- Hinge pin between the frame and a tilting magnet module of a subsea anchor.
- Stack, measured inward from the outer face of the module's hinge plate: plate 0 to 8 mm, gap 8 to 9 with a 0.5 mm plastic washer in it, frame member 9 to 24.
- Both holes are reamed to 10 mm.
- Load: 7.85 kN across the pin, from plate to frame, whenever the magnets are torn off. No lasting bend.
- The module swings through about 23° and must never be clamped. The parts need about 0.5 mm of end play on each side.
- Fitted from outside with hand tools; the inner end can be reached from under the frame.
- Flooded in seawater, greased.
- 240 a year.

Bending decides this pin. The load acts at the middle of the plate, 5 mm from the frame's face: 7,850 x 5 = 39,300 N mm. On a 9.95 mm journal that is 406 MPa, about twice what annealed 316 stands. The pin is therefore solid and turned from strain-hardened 316 bar with a yield of 600 MPa.

The journal is 25 mm long, 1 mm more than the 24 mm stack, which gives the end play. Behind it the pin steps down to an M6 thread. A lock nut and a large washer are tightened against that shoulder, so the nut can't squeeze the hinge however hard it is pulled up.

A short relief lets the thread run out before the shoulder. The outer end has a low button head, 14 mm across, with a 5 mm hexagon socket. The far edge of the journal is chamfered to enter the reamed holes.

The model, in CadQuery:

```python
"""Pivot pin. A solid shoulder pin with the head of an ISO 7380 M8 screw, from strain-hardened 316 bar as for class 80 screws. Its journal is longer than what it passes through.
Z = 0 is the underside of the head, 0.5 mm outside the hinge plate's outer face when the end play is shared evenly; the pin runs inward toward -Z."""

import math
import cadquery as cq

HINGE_T = 8
HINGE_SCREW_D = 8
PIVOT_D, PIVOT_PLAY = 10, 0.05  # reamed in the hinge plate and in the cross member, and greased
PIVOT_THREAD_D, PIVOT_THREAD_L = 6, 13  # its nut is tightened against the pin's shoulder and clamps nothing else
PIVOT_RELIEF_D, PIVOT_RELIEF_L = 4.6, 1.5
PIVOT_CHIP_ROOM = 3.6  # the depth drilled for the hexagon socket
THRUST_WASHER = (10.2, 18, 0.5)  # bore, outside, thickness
END_FLOAT = 0.5  # on each side of a hinge plate and behind the cross member; takes up the frame's weld shrinkage
HINGE_GAP = THRUST_WASHER[2] + END_FLOAT
CROSS_T = 15  # thickness of the cross member, the frame member that the pin passes through
JOURNAL_L = HINGE_T + HINGE_GAP + CROSS_T + 2 * END_FLOAT  # of the pivot pin
LEAD_IN = 0.5
EDGE_BREAK = 0.3
BUTTON_HEAD = {8: (14, 4.4, 5)}
BUTTON_SOCKET = 0.6  # its depth, as a share of the head's height


def tan(angle):
    return math.tan(math.radians(angle))


def drilled(diameter, depth):
    """The room that a twist drill leaves below Z = 0."""
    return (
        cq.Workplane("XZ")
        .polyline([(0, 0), (0, -depth - diameter / 2 / tan(59)), (diameter / 2, -depth), (diameter / 2, 0)])
        .close()
        .revolve(360, (0, 0, 0), (0, 1, 0))
    )


def button_head(d):
    """The head of an ISO 7380 screw, standing on Z = 0."""
    across, high, key = BUTTON_HEAD[d]
    head = (
        cq.Workplane("XZ")
        .moveTo(across / 2, 0.15 * high)
        .radiusArc((0.6 * key, high), -d)
        .lineTo(0, high)
        .lineTo(0, 0)
        .lineTo(across / 2, 0)
        .close()
        .revolve(360, (0, 0, 0), (0, 1, 0))
    )
    socket = (
        cq.Workplane("XY", origin=(0, 0, high))
        .polygon(6, key / math.cos(math.radians(30)))
        .extrude(-BUTTON_SOCKET * high)
    )
    return head.cut(socket)


across, high, key = BUTTON_HEAD[HINGE_SCREW_D]
pin = (
    cq.Workplane("XY")
    .circle((PIVOT_D - PIVOT_PLAY) / 2)
    .extrude(-JOURNAL_L)
    .faces("<Z")
    .edges()
    .chamfer(EDGE_BREAK)
    .faces("<Z")
    .workplane()
    .circle(PIVOT_RELIEF_D / 2)
    .extrude(PIVOT_RELIEF_L)
    .faces("<Z")
    .workplane()
    .circle(PIVOT_THREAD_D / 2)
    .extrude(PIVOT_THREAD_L - PIVOT_RELIEF_L)
    .faces("<Z")
    .edges()
    .chamfer(2 * LEAD_IN)
    .union(button_head(HINGE_SCREW_D))
    .cut(drilled(key, PIVOT_CHIP_ROOM).translate((0, 0, high)))
)

result = pin
```
